Hold a motor's rear bearing in its housing, and two circuit boards behind it. Datum: the housing's rear face, with angles seen from behind.

- Housing: 75 mm bore; four M2.5 on an 80 mm circle from 20°; on 81 mm, a 2.5 mm dowel at 0° and M2.5 cover pillars at 90/170/250/330°.
- Bearing 35 × 44 × 5 mm, from 7.5 to 2.5 mm forward, with 160 N thrust either way. A ring on four M2, 49 mm circle, clamps it from behind.
- Forward: the rotor ends at 9.1 mm; windings, 56.4 mm inside, end at 5.8 mm.
- A 54 mm wheel turns just behind the bearing.
- Reading board 2.7 mm behind the datum: three M2 on 61 mm from 70°. Drive board posts: M2 on 70 mm at 0/45/150/225°, standing 1.7 mm behind the datum.
- The stator's motor plug, 11.3 × 4.9 mm, and thermistor plug, 4 × 2.6 mm, must pass at about 35 mm radius, near 309°.
- The cover's bore is 87 mm.
- Yearly need: 1,000.

Windings in front and boards behind leave a stepped disc, 11.2 mm deep. It is turned from 6061-T6 tube, then drilled and slotted from the rear.

A 54 mm hub reaches 1.2 mm clear inside the windings and holds the bearing 1.6 mm behind the rotor's end. The thrust meets a 1 mm lip in front. The 44.01 mm seat is 4.85 mm deep for a 5 mm ring, which stands 0.15 mm proud so that the clamping ring presses on it and not on the floor.

A 56 mm dish gives the turning wheel 1 mm of room all round. The 74.99 mm spigot centres the carrier, so the dowel hole is an easy 2.6 mm and only sets the angle. The 86.94 mm rim centres the cover.

One curved slot, 6 mm wide and about 17 mm long, passes the plugs, one after the other, before the carrier enters the housing. Countersinks keep the carrier's own screws below the rear face of the 2.7 mm rim.

CAD program (CadQuery, mm):

```python
"""Bearing carrier. Centred in the housing and clocked by a dowel; its rim centres the cover.

z = 0 is the hub's front end, 8.5 mm forward of the housing's rear face, and z runs to the rear.
Z_... are depths in the whole machine, from its front face.
"""

import cadquery as cq
from math import cos, hypot, radians, sin

PLATE_T, SPLINE_T, NECK_L, RING_W, BRIM_T = 3.5, 9, 3.2, 18.6, 3
HOUSING_L = 25.8
Z_INNER = PLATE_T + SPLINE_T
Z_RING = Z_INNER + NECK_L
Z_BRIM = Z_RING + RING_W
Z_HOUSING = Z_BRIM + BRIM_T
Z_COVER = Z_HOUSING + HOUSING_L
EDGE, LEAD = 0.3, 0.5  # broken edge, lead-in
EASY = 0.06
SNUG = 0.01  # play of the spigot in the housing and of the bearing in its seat: fine-turned, and paired by size
CLEAR = {2: 2.4, 2.5: 2.9, 3: 3.4, 4: 4.5}
SINK = {2: 4.6, 2.5: 5.7}
CLOCK_HOLE = 2.6  # the carrier is centred by its spigot and held by its screws; the dowel only clocks it


def spaced(count, first=0):
    return [first + k * 360 / count for k in range(count)]


HOUSING_BORE = 75
REAR_BEARING = (35, 44, 5)  # 6707
Z_CARRIER, CARRIER_HUB_D, CARRIER_HUB_L, CARRIER_RIM_T = 54.6, 54, 4, 2.7
LIP_D, LIP_T, DISH_D = 41.8, 1, 56
CARRIER_PCD, CARRIER_SCREWS_AT, CARRIER_DOWEL_AT = 80, spaced(4, 20), 0
RETAINER_PCD = 49
RETAINER_SCREWS_AT = spaced(4, 45)
NIP = 0.15  # the outer ring stands proud of its seat, so that the retaining plate clamps it
LEAD_SLOT_R, LEAD_SLOT_W, LEAD_SLOT_AT = 35.5, 6, (300, 318)  # the stator's two plugs pass it, one after the other
Z_REAR_BEARING = Z_CARRIER + LIP_T
Z_RETAINER = Z_REAR_BEARING + REAR_BEARING[2]
Z_DECK = Z_COVER + CARRIER_RIM_T
READER_PCD = 61
READER_SCREWS_AT = spaced(3, 70)
COVER_BORE = 87
COVER_PCD = 81
COVER_SCREWS_AT = (90, 170, 250, 330)
POST_SEAT_D = 5
POST_SEAT_H = 1
POST_PCD, POSTS_AT = 70, (0, 45, 150, 225)  # uneven, so that the board goes on one way only
CARRIER_L, CARRIER_SEAT, CARRIER_FLOOR = Z_DECK - Z_CARRIER, Z_COVER - Z_CARRIER, Z_RETAINER - NIP - Z_CARRIER
CARRIER_OUTSIDE = [(CARRIER_HUB_D, 0, EDGE), (CARRIER_HUB_D, CARRIER_HUB_L), (HOUSING_BORE - SNUG, CARRIER_HUB_L, LEAD), (HOUSING_BORE - SNUG, CARRIER_SEAT),
                   (COVER_BORE - EASY, CARRIER_SEAT, 0.2), (COVER_BORE - EASY, CARRIER_L, EDGE)]
CARRIER_INSIDE = [(LIP_D, 0, 0.2), (LIP_D, LIP_T), (REAR_BEARING[1] + SNUG, LIP_T), (REAR_BEARING[1] + SNUG, CARRIER_FLOOR, EDGE),
                  (DISH_D, CARRIER_FLOOR), (DISH_D, CARRIER_L, EDGE)]


def polar(r, angle):
    return r * cos(radians(angle)), r * sin(radians(angle))


def around(pcd, angles):
    """Places on a circle."""
    return [polar(pcd / 2, a) for a in angles]


def outline(corners):
    """Points (radius, z) round a closed section, with its chamfers."""
    points = []
    for k, (d, z, *cut) in enumerate(corners):
        if not cut:
            points.append((d / 2, z))
            continue
        for d1, z1, *_ in (corners[k - 1], corners[(k + 1) % len(corners)]):
            share = cut[0] / hypot((d1 - d) / 2, z1 - z)
            points.append((d / 2 + (d1 - d) / 2 * share, z + (z1 - z) * share))
    return points


def lead_slot():
    start, end = LEAD_SLOT_AT
    inner, outer = LEAD_SLOT_R - LEAD_SLOT_W / 2, LEAD_SLOT_R + LEAD_SLOT_W / 2
    return (
        cq.Workplane("XY")
        .moveTo(*polar(inner, start))
        .threePointArc(polar(inner, (start + end) / 2), polar(inner, end))
        .tangentArcPoint(polar(outer, end), relative=False)
        .threePointArc(polar(outer, (start + end) / 2), polar(outer, start))
        .tangentArcPoint(polar(inner, start), relative=False)
        .close()
        .extrude(CARRIER_L)
    )


carrier = (
    cq.Workplane("XZ")
    .polyline(outline(CARRIER_OUTSIDE + CARRIER_INSIDE[::-1]))
    .close()
    .revolve(360, (0, 0, 0), (0, 1, 0))
    .cut(lead_slot())
)

# all holes are drilled from the rear
carrier = (
    carrier.copyWorkplane(cq.Workplane("XY", origin=(0, 0, CARRIER_L)))
    .pushPoints(around(CARRIER_PCD, CARRIER_SCREWS_AT))
    .cskHole(CLEAR[2.5], SINK[2.5], 90)
    .pushPoints(around(COVER_PCD, COVER_SCREWS_AT))
    .hole(CLEAR[2.5])
    .pushPoints(around(COVER_PCD, [CARRIER_DOWEL_AT]))
    .hole(CLOCK_HOLE)
    .pushPoints(around(POST_PCD, POSTS_AT))
    .cboreHole(2, POST_SEAT_D, POST_SEAT_H)  # M2
    .pushPoints(around(RETAINER_PCD, RETAINER_SCREWS_AT) + around(READER_PCD, READER_SCREWS_AT))
    .hole(2)  # M2
)

result = carrier
```
